This is the insulating body of one shielded RJ45 jack, latch upward, on a circuit board. Datum: jack centre, y back from its face, z up from the board; mm.

- Plug: 11.68 x 6.6, underside near z 6.6; latch 6.1 wide, then 3.25. Its nose stops 6.1 behind the latch's shoulders. 30 N going in, 50 N pull when latched.
- Board: 1.6 thick, front edge y 1.8, 2.2 holes at x ±6.3, y 9.6.
- Front panel: 1.5 thick, its face at y -0.2. The shielded nose stands in its window, which runs from z 2.4 to 19.4.
- Contact carrier, from behind: 11.9 wide, z 3.1 to 4.7, with a keel 9.8 wide down to the board. Sprung barbs, 12.9 over their tips, end at y 14.9.
- Eight contacts, 0.46 wide at 1.02 pitch, rise through the floor to the rear. Their upper faces must be held at z 8.47, y 10.8.
- Folded metal shield outside: 15.6 wide inside, roof z 18.7, rear flap y 17.5. Its two side fingers, 2.4 wide at z 10, spring outward beside the plug as far back as y 4.8.
- Wave soldered. 480,000 a year.

Wave soldering and thin walls point to PBT-GF30 V0, injection moulded with cores from the front and the rear and 0.5 degrees of draft.

The plug cavity is 11.9 mm wide at its stop, with a 0.5 mm lead-in at the mouth. The keyway steps from 6.3 to 4.1 mm through a front wall 3.5 mm thick. The latch rises behind it onto two shoulders about 1 mm wide, and the stop lies 6.1 mm further back. Recesses beside the cavity give the shield's fingers room.

The inner wall ends in a comb with slots 0.6 mm wide, which keeps the contact tips apart and holds them down. Side grooves end at y 15 and catch the carrier's barbs.

Two pegs go through the board and are heat staked to 3.2 mm heads. The 50 N pull, 16 mm up, tips the body about its front foot: 50 x 16 / 7.8 = 103 N, about 14 MPa in the pegs. Below z 3.1 the first 1.8 mm is cut away, so the nose reaches past the board's edge.

CAD program (CadQuery, mm):

```python
"""Jack housing. Its pegs are moulded long and thin, and staked once it stands on the board."""

from math import cos, radians, tan
import cadquery as cq

PLATE_T = 1.5
WINDOW_Z = 20
STANDOFF_H = 6
BOARD_T = 1.6
PEG_HOLE = 2.2
JACK_W, JACK_H = 16, 16
CAVITY_W, CAVITY_H, CAVITY_Z, LEAD_IN = 11.9, 6.75, 6.6, 0.5
LATCH_W, LATCH_H, KEY_W = 6.3, 1.65, 4.1
JACK_L, SHOULDER_Y, STOP_Y, JACK_WALL, DRAFT = 17.5, 3.5, 9.6, 1.2, 0.5
REBATE_L, CHANNEL_W, COMB_SLOT, COMB_H = 1.8, 10, 0.6, 1.1
PEG_X, PEG_D, STAKE_D, STAKE_H = 6.3, 2, 3.2, 0.9  # pegs, heat staked under the board
SHIELD_T = 0.2
SHIELD_R = 0.2
SPRING_W = 2.4
SPRING_L = 4.8
SPRING_ROOM = 0.5
WAYS = 8
CONTACT_PITCH = 1.02
CONTACT_T = 0.5
KNEE_Y = 2.6
KNEE_Z = 5.3
CONTACT_SLOPE = 19.5
CARRIER_W = 11.9
CARRIER_T = 1.6
CARRIER_PLAY = 0.1
CATCH_Y = 15
BARB_H = 0.5
BOARD_Z = PLATE_T + STANDOFF_H + BOARD_T  # top of the board
JACK_BOTTOM = WINDOW_Z - JACK_H / 2 - BOARD_Z
HOUSING_W, HOUSING_H = JACK_W - 2 * SHIELD_T, JACK_BOTTOM + JACK_H - SHIELD_T
CARRIER_Z = JACK_BOTTOM + SHIELD_T
CARRIER_TOP = CARRIER_Z + CARRIER_T
CAVITY_TOP = CAVITY_Z + CAVITY_H
CAVITY_MIDDLE = CAVITY_Z + CAVITY_H / 2
MOUTH = ((CAVITY_W, CAVITY_Z, CAVITY_TOP), (LATCH_W, CAVITY_TOP, CAVITY_TOP + LATCH_H), (KEY_W, CAVITY_TOP, HOUSING_H))
COMB_TOP = KNEE_Z + (STOP_Y + JACK_WALL - KNEE_Y) * tan(radians(CONTACT_SLOPE)) + CONTACT_T / 2 / cos(radians(CONTACT_SLOPE))


def row(count, pitch):
    return [(i - (count - 1) / 2) * pitch for i in range(count)]


PEG_AT = [(side * PEG_X, STOP_Y) for side in (-1, 1)]


def band(w, z0, z1, y, end, x=0, draft=DRAFT):
    """A block, w wide about x and from z0 up to z1 at depth y; it widens by the draft towards its open end."""
    spread = 2 * abs(end - y) * tan(radians(draft))
    return (
        cq.Workplane("XZ", origin=(x, end, (z0 + z1) / 2))
        .rect(w + spread, z1 - z0 + spread)
        .extrude(end - y, taper=draft)
    )


def rear_core():
    """The hollows of the jack housing that open to the rear."""
    room, roof, behind = HOUSING_W - 2 * JACK_WALL, HOUSING_H - JACK_WALL, STOP_Y + JACK_WALL
    back_w = room + 2 * (behind - SHOULDER_Y) * tan(radians(DRAFT))
    # the latch springs up here, behind its shoulders
    core = band(LATCH_W, CAVITY_TOP, roof, SHOULDER_Y, JACK_L)
    core = core.union(band(room, CAVITY_TOP + JACK_WALL, roof, SHOULDER_Y, JACK_L))
    # the contacts' knees pass here
    core = core.union(band(CHANNEL_W, -JACK_WALL, CAVITY_Z, JACK_WALL, JACK_L))
    core = core.union(band(back_w, CARRIER_TOP, roof - JACK_WALL, behind, JACK_L))
    # holds the carrier's rear end
    core = core.union(band(CARRIER_W + 2 * CARRIER_PLAY, CARRIER_Z - CARRIER_PLAY, CAVITY_Z, CATCH_Y, JACK_L))
    # comb
    for x in row(WAYS, CONTACT_PITCH):
        core = core.union(band(COMB_SLOT, CAVITY_Z, COMB_TOP, behind, STOP_Y, x, draft=0))
    return core.union(band((WAYS - 1) * CONTACT_PITCH, CAVITY_Z, COMB_TOP - COMB_H, behind, STOP_Y, draft=0))


def front_core():
    """The hollows of the jack housing that open to the front."""
    groove = CARRIER_W / 2 + BARB_H + CARRIER_PLAY - CHANNEL_W / 2
    recess_h = SPRING_W + SPRING_ROOM
    # plug cavity
    core = band(CAVITY_W, CAVITY_Z, CAVITY_TOP, STOP_Y, 0)
    for step in MOUTH[1:]:  # stepped keyway
        core = core.union(band(*step, SHOULDER_Y, 0, draft=0))
    for step in MOUTH:  # lead-in
        core = core.union(band(*step, LEAD_IN, 0, draft=45))
    # for the shield's fingers
    core = core.union(
        band(
            CAVITY_W + 2 * SPRING_ROOM,
            CAVITY_MIDDLE - recess_h / 2,
            CAVITY_MIDDLE + recess_h / 2,
            SPRING_L + SPRING_ROOM,
            0,
        )
    )
    for side in (-1, 1):  # their ends catch the carrier's barbs
        x = side * (CHANNEL_W + groove) / 2
        core = core.union(band(groove, CARRIER_Z - CARRIER_PLAY, CARRIER_TOP + CARRIER_PLAY, CATCH_Y, 0, x))
    return core


staked = True

outline = cq.Sketch().rect(HOUSING_W, HOUSING_H).vertices().fillet(2 * SHIELD_R)
middle = cq.Workplane("XZ", origin=(0, STOP_Y, HOUSING_H / 2))
housing = (
    middle.placeSketch(outline).extrude(STOP_Y, taper=DRAFT)
    .union(middle.placeSketch(outline).extrude(STOP_Y - JACK_L, taper=DRAFT))
    .faces("|Y").edges().chamfer(SHIELD_R)
)

# the nose stands in the panel's window
housing = housing.cut(band(HOUSING_W, 0, CARRIER_Z, REBATE_L, 0, draft=0))

pegs = cq.Workplane("XY", origin=(0, 0, CARRIER_Z / 2)).pushPoints(PEG_AT)
if staked:
    stakes = cq.Workplane("XY", origin=(0, 0, -BOARD_T)).pushPoints(PEG_AT).circle(STAKE_D / 2).extrude(-STAKE_H)
    housing = housing.union(pegs.circle(PEG_HOLE / 2).extrude(-CARRIER_Z / 2 - BOARD_T)).union(stakes)
else:
    peg_l = CARRIER_Z / 2 + (PEG_HOLE ** 2 * BOARD_T + STAKE_D ** 2 * STAKE_H) / PEG_D ** 2
    housing = housing.union(pegs.circle(PEG_D / 2).extrude(-peg_l))
housing = housing.faces("<Z").edges().chamfer(STAKE_H / 3)

result = housing.cut(front_core()).cut(rear_core())
```
